- What it does: carries the pivot pin of a swing arm that holds a robot's drive wheel. The arm moves by less than 3° in all.
- Datum: chassis top, below the middle of the pin; x outward to the wheel.
- Pin: 6 mm, along the robot, 6.5 mm up, in two polymer bushes of 8 mm outside diameter with 1 mm flanges.
- Arm: a fork, 46.3 mm wide inside, open toward the robot's middle; its root is at x 21.
- Chassis: 5 mm plate. At x -10 it has two M4 nuts, 22 mm apart, and a round hole and a slot for 4 mm dowels, 36 mm apart.
- Force: the tyre, 129.5 mm out, pushes forward or back with up to 54 N.
- The wheel must point straight ahead without adjustment.
- Needed: 6,000 a year, for dusty indoor floors.

The tyre's push twists the block about the vertical: 54 N x 129.5 mm = 7 N m. The bushes must therefore stand far apart. The fork allows 44 mm between their flanges, which brings the force on each to about 190 N, or 4 MPa on a bush of 6 x 8 mm.

The block is sawn from 22 x 13 mm aluminium bar and only drilled and reamed. At 13 mm high, the 8 mm bore lies at mid-height with 2.5 mm of metal above and below.

Screws in clearance holes could let the wheel point askew, so two press-fitted dowels, 36 mm apart, place the block. The screws, in 4.5 mm holes between them, only hold it down, and can be reached from above. Screws and dowels stand 10 mm inboard of the pin, which leaves 3.75 mm of metal between bore and screw hole.

CAD program (FreeCAD, mm):

```python
"""Pivot block. The origin is the middle of its underside, 5 mm inboard of the brief's datum, so the pin lies at x 5."""

import FreeCAD as App
import Part
from FreeCAD import Vector

WHEEL_D = 74
AXLE_Z = WHEEL_D / 2
CLAMP_GAP = 1
PRESS = 0.02
PIVOT_X, PIVOT_BLOCK, PIVOT_BLOCK_X, PIVOT_SCREW_AT, PIVOT_BUSH = 58, (22, 44, 13), 53, (48, 11), (8, 8, 12)
SWING_T = 10
SWING_TOP_Z = AXLE_Z - CLAMP_GAP / 2
PIVOT_Z = SWING_TOP_Z - SWING_T / 2
CHASSIS_Z = 20
CHASSIS_T = 5
BASE_Z = CHASSIS_Z + CHASSIS_T
DOWEL_D = 4
DOWEL_PITCH = 36

length, width, height = PIVOT_BLOCK
piece = Part.makeBox(length, width, height, Vector(-length / 2, -width / 2, 0))

holes = []
for pitch, d in ((2 * PIVOT_SCREW_AT[1], 4.5), (DOWEL_PITCH, DOWEL_D - PRESS)):
    for y in (-pitch / 2, pitch / 2):
        holes.append(Part.makeCylinder(d / 2, height + 2, Vector(PIVOT_SCREW_AT[0] - PIVOT_BLOCK_X, y, -1)))
holes.append(
    Part.makeCylinder(
        PIVOT_BUSH[0] / 2,
        width + 2,
        Vector(PIVOT_X - PIVOT_BLOCK_X, -width / 2 - 1, PIVOT_Z - BASE_Z),
        Vector(0, 1, 0),
    )
)

result = piece.cut(holes)
Part.show(result)
```
